A dredge's discharge hose is held up by floats, each made of two equal pieces. This is one of the pieces.

- The hose is 160 mm outside, and the float must grip it without sliding along.
- Crews move floats along the hose to suit each pond, without undoing the hose's ends.
- Two bought webbing straps, 50 mm wide, go round each float and must not slip off sideways.
- Lift: at least 100 kg a float, even if the skin is holed.
- Sun, frost, knocks from boats and dragging over a concrete bank.
- 24 pieces a year.

I split the float lengthwise, so the halves close round the hose anywhere. Each stops 5 mm short of the middle, so that the straps can pull the pair tight on the hose before the halves touch. A moulded bore can stray by 1%, or 1.6 mm, and a hose of this size by some 2 mm. With a wide bore on a thin hose that makes 3.6 mm: at a gap of 3 mm the halves would touch first, and the float would slide. The gap of 10 mm leaves 6.4 mm for the straps to pull. It costs 2 L a pair more than the small one.

A pair is 490 mm across and 840 mm long, about 133 L. Less some 20 kg of skin and filling, it lifts about 113 kg. Closed-cell foam inside keeps that lift if the skin is holed. A shell closed all round couldn't be filled, so each piece has a 30 mm hole in one end face, midway between bore and rim. The piece stands on its other end while the foam is poured, so that the air leaves by the same hole, and a bought push-in plug closes it after filling.

For 24 hollow pieces a year, rotational moulding in HDPE fits: the mould is cheap, and the material is tough and stands frost. The powder must be a UV-stabilised grade, as plain HDPE turns brittle in the sun. One mould makes both halves. The wall is 6 mm. Corners are well rounded, 24 mm at the outer ends, so that the powder covers them evenly and they slide over a bank's edge.

Two grooves, 60 mm wide at the bottom and 20 mm deep, hold the straps. They part the float into three equal lobes and stiffen the skin.

The model, in build123d:

```python
"""Hose float shell."""

from build123d import *

CUT = Mode.SUBTRACT
HOSE_D = 160
HOSE_FLOAT = (490, 840, 6, 60, 20)
FLOAT_GAP = 10
FILL_HOLE = 30  # the foam goes in here, and a plug closes it


def strap_places(size):
    return [way * (size[1] + size[3]) / 6 for way in (-1, 1)]


def float_body(size, bore, inset=0.0):
    """Half a float along x, above the line; with an inset, the room inside its wall."""
    d, length, wall, groove, depth = size
    r, end = d / 2, length / 2
    grooves = [(x + way * (groove / 2 + top * depth / 4), r if top else r - depth) for x in strap_places(size) for way, top in ((-1, 1), (-1, 0), (1, 0), (1, 1))]
    with BuildPart() as body:
        with BuildSketch() as profile:
            Polygon((-end, bore / 2), (end, bore / 2), (end - d / 80, r), *grooves[::-1], (d / 80 - end, r), align=None)
            fillet([v for v in profile.vertices() if abs(v.X) > length / 3], 4 * wall)
            fillet([v for v in profile.vertices() if abs(v.X) < length / 3 and abs(v.Y - r) < 0.01], 2 * wall)
            fillet([v for v in profile.vertices() if abs(v.Y - r + depth) < 0.01], wall)
            if inset:
                offset(amount=-inset)
        revolve(axis=Axis.X, revolution_arc=180)
        split(bisect_by=Plane.XY.offset(FLOAT_GAP / 2 + inset))
        fillet(body.edges().group_by(Axis.Z)[0], 1.5 * wall - inset)
    return body.part


size = HOSE_FLOAT
bore = HOSE_D

with BuildPart() as shell:
    add(float_body(size, bore))
    add(float_body(size, bore, size[2]), mode=CUT)
    with Locations((size[1] / 2, 0, (size[0] + bore) / 4)):
        Cylinder(FILL_HOLE / 2, 4 * size[2], rotation=(0, 90, 0), mode=CUT)  # through one end's wall

result = shell.part
```
